A mower's wheel takes a 3.50-6 tyre with an inner tube at 2 bar, and a rim tape under the tube. To fit the tyre without levers, the rim is split at the tyre's middle plane. Design one half that serves for both sides.

Datum: the middle plane and the axle. The tyre needs a bead seat 152.4 mm across and 27.5 mm from the plane to the flange. The tube reaches out to a radius of 145 mm, and its 9 mm valve comes through the seat 14 mm from the plane. The hub has a 36 mm spigot and a 100 mm flange with six M8 threads on an 80 mm circle. A wheel sees 1.84 kN on a bump, 72 N m of torque, and mud. At eight to a mower we need 4,800 a year, enough to pay for a dedicated tool.

I draw each half in one stroke from a 2.5 mm disc of DC01, a soft steel that takes the 27.5 mm depth, then trim, pierce and stamp it. The bends are 5 mm inside, and the bead seat widens by 0.5 mm in radius towards the flange, so that it leaves the punch.

The flat disc has a 36.5 mm bore for the spigot and six 9 mm holes for the hub. The air pushes the halves apart with at most 0.2 MPa x π x (145² - 76²) = 9.6 kN. Six more holes on a 120 mm circle, turned by 30 degrees, take M8 bolts for this, at 1.6 kN each. They lie outside the hub's flange, so the tyre stays mounted when the wheel comes off. If they are then undone with air in the tube, the halves fly apart, and a plain disc would give no warning. So "DEFLATE FIRST" is stamped between two of these holes, in letters 4 mm high and 0.3 mm deep. It stands on the outer face of both halves, opposite the valve, which would hide it. Every half has the valve hole; one in each wheel stays unused, and the rim tape keeps the tube out of it.

The model, in CadQuery:

```python
"""Rim half."""

import math
import cadquery as cq

BEAD_D, RIM_W, RIM_D, RIM_T, RIM_R = 152.4, 55, 178, 2.5, 5  # bead seat of a 6 inch rim
VALVE_D, VALVE_Z = 9, 14
HUB_D = 36
WHEEL_PCD, RIM_PCD, WHEEL_BOLTS = 80, 120, 6  # the outer ring holds the rim's halves against the air
CLEAR = {3: 3.4, 4: 4.5, 5: 5.5, 6: 6.6, 8: 9, 10: 11}  # clearance holes
WARNING = ("DEFLATE", "FIRST")  # the halves fly apart if the outer bolts are undone under air
LETTER_W, LETTER_H, LETTER_GAP, LINE_GAP, STROKE, STAMP_DEPTH = 2.4, 4, 0.8, 2, 0.5, 0.3
LETTERS = {  # the strokes of each letter, which lie to the left of their points
    "A": [[(2.4, 0), (2.4, 4), (0, 4), (0, 0)], [(0.2, 1.5), (2.2, 1.5)]],
    "D": [[(0, 4), (0, 0)], [(0.2, 0), (2.4, 0), (2.4, 4), (0.2, 4)]],
    "E": [[(2.4, 4), (0, 4), (0, 0), (2.4, 0)], [(0.2, 1.75), (2, 1.75)]],
    "F": [[(2.4, 4), (0, 4), (0, 0)], [(0.2, 1.75), (2, 1.75)]],
    "I": [[(0.95, 4), (0.95, 0)]],
    "L": [[(0, 4), (0, 0), (2.4, 0)]],
    "R": [[(0, 4), (0, 0)], [(0.2, 1.75), (2.4, 1.75), (2.4, 4), (0.2, 4)], [(1.2, 2), (1.9, 0)]],
    "S": [[(2.4, 4), (0, 4), (0, 1.75), (1.9, 1.75), (1.9, 0.5), (0, 0.5)]],
    "T": [[(2.4, 4), (0, 4)], [(0.95, 3.8), (0.95, 0)]]}


def filleted(path, points, radii):
    """Draws the lines and arcs of a path that is rounded at each inner point."""
    for before, corner, after, radius in zip(points, points[1:], points[2:], radii):
        way_in, way_out = (corner - before).normalized(), (after - corner).normalized()
        cut = radius * math.tan(way_in.getAngle(way_out) / 2)
        start, end = corner - way_in * cut, corner + way_out * cut
        path = path.lineTo(start.x, start.y).tangentArcPoint((end.x, end.y), relative=False)
    return path.lineTo(points[-1].x, points[-1].y)


def folded(plane, points, t, radius=None):
    """The section of a bent sheet. The points run along one face, and the metal lies to their left."""
    points, radius = [cq.Vector(x, y) for x, y in points], radius or t
    ways = [(b - a).normalized() for a, b in zip(points, points[1:])]
    normals = [cq.Vector(-way.y, way.x) for way in ways]
    mitres = [normals[0], *[(p + q) * (1 / (1 + p.dot(q))) for p, q in zip(normals, normals[1:])], normals[-1]]
    far = [p + m * t for p, m in zip(points, mitres)]
    left = [p.cross(q).z > 0 for p, q in zip(normals, normals[1:])]
    path = cq.Workplane(plane).moveTo(points[0].x, points[0].y)
    path = filleted(path, points, [radius + t * turn for turn in left])
    path = path.lineTo(far[-1].x, far[-1].y)
    path = filleted(path, far[::-1], [radius + t * (not turn) for turn in left[::-1]])
    return path.close()


def rim_line(start, end):
    """The face of a rim half that meets the other half and the tyre."""
    return [(start, 0), (BEAD_D / 2 - 0.5, 0), (BEAD_D / 2, RIM_W / 2), (end, RIM_W / 2)]


rim = folded("XZ", rim_line(HUB_D / 2 + 0.25, RIM_D / 2), RIM_T, RIM_R).revolve(360, (0, 0, 0), (0, 1, 0))

# for the hub, and for the other half
for pcd, start in ((WHEEL_PCD, 0), (RIM_PCD, 180 / WHEEL_BOLTS)):
    rim = rim.cut(cq.Workplane("XY").polarArray(pcd / 2, start, 360, WHEEL_BOLTS).circle(CLEAR[8] / 2).extrude(RIM_T))

rim = rim.cut(cq.Workplane("YZ", origin=(60, 0, 0)).center(0, VALVE_Z).circle(VALVE_D / 2).extrude(RIM_D / 2 - 60))

# opposite the valve, which would hide it
stamp = cq.Plane(origin=(-RIM_PCD / 2, 0, RIM_T), xDir=(0, 1, 0), normal=(0, 0, 1))
for row, line in enumerate(WARNING):
    for k, letter in enumerate(line):
        dx = (LETTER_W + LETTER_GAP) * (k - len(line) / 2) + LETTER_GAP / 2
        dy = (LETTER_H + LINE_GAP) * (len(WARNING) / 2 - 1 - row) + LINE_GAP / 2
        for stroke in LETTERS[letter]:
            rim = rim.cut(folded(stamp, [(x + dx, y + dy) for x, y in stroke], STROKE).extrude(-STAMP_DEPTH))

result = rim
```
